- A fixed housing for the hand-driven end of a feedthrough. Datum: its chamber end.
- Collar: male thread M36 x 0.75 for 6 mm, then a 34.98 pilot to 9. Centre and stop on it. The housing must unscrew once the knob is off.
- Inside: a bellows sweeps 32 diameter up to 52, then a 33 mm rotor head turns up to 59.8.
- Rotor bearings: 32 x 4 at 60.8 to 64.8 (410 N), with a wave spring 28 x 31.7 behind it in 0.7 of room; 21 x 5 at 75.3 to 80.3 (130 N). The spring pushes them apart with 14 N. The rotor's 25 mm journal runs on to 67.8; from there a 12 mm stem passes through.
- Knob: bore 38.6 from 34.3, floor at 81.3. Its edge carries an angle scale to be read against this part.
- Lock on the knob: a screw tip at 14 radius presses toward the chamber with 220 N. A jaw 2.8 thick, reaching in to 13.3 radius, pulls back equally. It must grip at any angle.
- Air, 150 °C bake; 400 a year.

One turned piece of 304 can hold both rotor bearings in line with the collar. Its mouth has the thread, then a 35 H7 bore for the pilot. A step to 33.6 stops it at 9 mm. That bore clears the bellows' sweep by 0.8 all round. The collar is 304 too, and two such threads gall when dry, so without grease the housing might not unscrew again. The thread gets a film of PFPE grease each time before it is screwed on; this grease stands the 150 °C bake.

Between the bearings is a 6.5 mm web with a 19 bore. The small bearing rests on it from outside. The large one faces a separate step, with 0.7 left for the wave spring.

The lock needs something to squeeze at every angle, so the outer end is a continuous rim, 31 across and 2 thick. Behind it a waist of 25 diameter, 4 long, gives the jaw room and still leaves 2 mm of wall round the small bearing. The two lock forces oppose each other across the rim, so no net thrust reaches the bearings.

The outside is 38, which leaves 0.3 to the knob. A 5 mm index line ends at the knob's edge. A 4.1 hole for a pin spanner sits over the solid web, hidden under the knob.

The model, in build123d:

```python
"""Sleeve."""

from collections import namedtuple
from math import hypot
from build123d import *

EDGE, CHAMFER = 0.3, 0.5
Bearing = namedtuple("Bearing", "bore od width ring")  # ring: outside of the inner ring
REAR = STEM = Bearing(12, 21, 5, 14.9)  # 6801
CRANK = Bearing(6, 13, 3.5, 8)  # 618/6
ORBIT = Bearing(15, 24, 5, 17.9)  # 6802
DRIVE = Bearing(25, 32, 4, 27.2)  # 6705
Clip = namedtuple("Clip", "groove slot thick back eye spread")  # spread: degrees from the gap to each eye
SHAFT_CLIP = Clip(11.5, 1.1, 1, 1.8, 1.6, 19)  # DIN 471, 12 x 1
FLANGE_T = 12.7
NECK_FREE = 24
COLLAR_D = 36
THREAD_L = 6  # M36 x 0.75, with PFPE grease at every fitting: 304 galls on the 304 collar when dry
PILOT_D, COLLAR_L = 35, 9  # centres and stops the sleeve
BELLOWS_L = 36
LIP_H = 5.3
CAP_SEAT = 9
HEAD_L = 6.5
HUB_L = 1
WAVE_ID = 28
WAVE_ROOM = 0.7
SLEEVE_D = 38
SLEEVE_BORE, WEB_BORE, WEB_T = 33.6, 19, 6.5
RIM_D, RIM_T, WAIST_D, WAIST_L, RIM_GAP = 31, 2, 25, 4, 0.5  # the rim that the lock grips, just ahead of the knob's floor
SPANNER_D, SPANNER_DEPTH, SPANNER_FROM_END = 4.1, 3.5, 10  # hole for a pin spanner, under the knob
INDEX_L = 5
GRAVER_D, MARK_DEPTH = 0.8, 0.12  # the lines are round-bottomed and nearly 0.6 wide
BODY_L = 125
KNOB_L = 54
KNOB_END_T = 7
SLEEVE_AT = FLANGE_T + NECK_FREE
NECK_END = SLEEVE_AT + COLLAR_L + LIP_H
CAP_AT = NECK_END + BELLOWS_L
PIN_AT = CAP_AT + CAP_SEAT - 2 * CRANK.width
DRIVER_AT = PIN_AT + CRANK.width - ORBIT.width / 2  # the cap's one bearing lies midway, so the crank's two share the load
DRIVE_AT = DRIVER_AT + HEAD_L + HUB_L
FLOOR_AT = BODY_L - KNOB_END_T
STEM_END = FLOOR_AT - SHAFT_CLIP.thick
STEM_AT = STEM_END - STEM.width
SLEEVE_END = FLOOR_AT - RIM_GAP
KNOB_AT = BODY_L - KNOB_L
SLEEVE_L = SLEEVE_END - SLEEVE_AT
DRIVE_Z = DRIVE_AT - SLEEVE_AT
WAVE_Z = DRIVE_Z + DRIVE.width + WAVE_ROOM
WEB_Z = STEM_AT - SLEEVE_AT
WAIST_Z = SLEEVE_L - RIM_T - WAIST_L
INDEX_Z = KNOB_AT - SLEEVE_AT
GRAVER_LIFT = GRAVER_D / 2 - MARK_DEPTH


def outline(*corners):
    """Points (diameter, z) of a turned outline; a corner's third number is its chamfer."""
    points = []
    for i, (d, z, *size) in enumerate(corners):
        if not size:
            points.append((d, z))
            continue
        for d2, z2, *_ in (corners[i - 1], corners[(i + 1) % len(corners)]):
            share = size[0] / hypot((d2 - d) / 2, z2 - z)
            points.append((d + (d2 - d) * share, z + (z2 - z) * share))
    return points


def half_section(*corners):
    """The sketch of a turned outline, on the XZ plane."""
    with BuildSketch(Plane.XZ) as section:
        Polygon(*[(d / 2, z) for d, z in outline(*corners)], align=None)
    return section.sketch


def engraved_line(length):
    """What the graver takes out of the face x = 0, along z and about the origin."""
    with BuildPart() as line:
        with Locations((GRAVER_LIFT, 0, 0)):
            Cylinder(GRAVER_D / 2, length)
            with Locations((0, 0, -length / 2), (0, 0, length / 2)):
                Sphere(GRAVER_D / 2)
    return line.part


def radial(angle, r, z):
    """A place on a radius, its z pointing outward."""
    return Rot(Z=angle) * Pos(r, 0, z) * Rot(Y=90)


index = engraved_line(INDEX_L)
with BuildPart() as sleeve:
    revolve(half_section(
        (SLEEVE_D, 0, CHAMFER), (SLEEVE_D, WAIST_Z, CHAMFER), (WAIST_D, WAIST_Z), (WAIST_D, WAIST_Z + WAIST_L),
        (RIM_D, WAIST_Z + WAIST_L), (RIM_D, SLEEVE_L, EDGE), (STEM.od, SLEEVE_L, EDGE), (STEM.od, WEB_Z),
        (WEB_BORE, WEB_Z), (WEB_BORE, WEB_Z - WEB_T), (WAVE_ID, WEB_Z - WEB_T), (WAVE_ID, WAVE_Z),
        (DRIVE.od, WAVE_Z), (DRIVE.od, DRIVE_Z, EDGE), (SLEEVE_BORE, DRIVE_Z), (SLEEVE_BORE, COLLAR_L),
        (PILOT_D, COLLAR_L), (PILOT_D, THREAD_L), (COLLAR_D, THREAD_L), (COLLAR_D, 0)), Axis.Z)
    with Locations(radial(0, SLEEVE_D / 2, SLEEVE_L - SPANNER_FROM_END)):
        Hole(SPANNER_D / 2, SPANNER_DEPTH)
    with Locations((SLEEVE_D / 2, 0, INDEX_Z - INDEX_L / 2)):
        add(index, mode=Mode.SUBTRACT)

result = sleeve.part
```
